Design the core of a squirrel-cage rotor. It belongs to the four-pole induction motor, 35 W on 50 or 60 Hz, that drives our vacuum pump at about 1,400 rpm on 50 Hz.

The stator round it has a 44 mm bore, is 50 mm long and has 24 slots; the gap is to be 0.2 mm. The core is pressed on a steel shaft whose seat measures 14.525 mm, and must pass on 0.45 N m at most.

The cage is die cast straight through the core in A380. That alloy conducts less than half as well as pure aluminium, so give the bars all the section you can. The cage's end rings are 43 mm outside and 24 inside, and every bar must end within them. No metal may escape to the outside during casting. We build 4,000 motors a year.

The field in the rotor alternates too, so I stack stamped sheets of M400-50A to 50 mm, the stator's length. The outside is ground to 43.6 mm for the gap.

There are 18 bars against 24 stator slots, so the teeth never all line up at once and hold the rotor at standstill. Each slot is pear-shaped, 1.7 mm wide near the shaft and 3.7 near the rim. That leaves teeth of an even 3 mm or so and gives a bar 23 mm², which the poor conductor needs.

The slots are closed, to keep the molten metal in. The bridge over each is only 0.35 mm, because a thick one would lead flux past the bar. So thin a strip would tear in the press, so it is stamped 0.75 mm wide and ground down.

At the 14.5 mm bore, 0.45 N m is only 62 N, which the press fit holds without a key.

The model, in FreeCAD:

```python
"""Rotor core."""

from math import sqrt

import FreeCAD as App
import Part
from FreeCAD import Vector

STATOR_BORE = 44
CORE_L = 50
AIR_GAP = 0.2
BARS = 18
BAR_ENDS = ((13.4, 1.7), (19.6, 3.7))
SPINDLE_D = 14.5


def rotor_slots():
    """Pear-shaped, between parallel-sided teeth."""
    (a, narrow), (b, wide) = BAR_ENDS
    lean = (wide - narrow) / 2 / (b - a)
    flank = [(r - lean * d / 2, sqrt(1 - lean**2) * d / 2) for r, d in BAR_ENDS]
    (p1, p2), (p4, p3) = [[Vector(x, way * y, 0) for x, y in flank] for way in (-1, 1)]
    outline = Part.Wire([
        Part.LineSegment(p1, p2).toShape(),
        Part.Arc(p2, Vector(b + wide / 2, 0, 0), p3).toShape(),
        Part.LineSegment(p3, p4).toShape(),
        Part.Arc(p4, Vector(a - narrow / 2, 0, 0), p1).toShape(),
    ])
    slot = Part.Face(outline).extrude(Vector(0, 0, CORE_L))
    return [slot.rotated(Vector(0, 0, 0), Vector(0, 0, 1), i * 360 / BARS) for i in range(BARS)]


core = Part.makeCylinder(STATOR_BORE / 2 - AIR_GAP, CORE_L)
core = core.cut(Part.makeCylinder(SPINDLE_D / 2, CORE_L))
core = core.cut(rotor_slots())

result = core
Part.show(result)
```
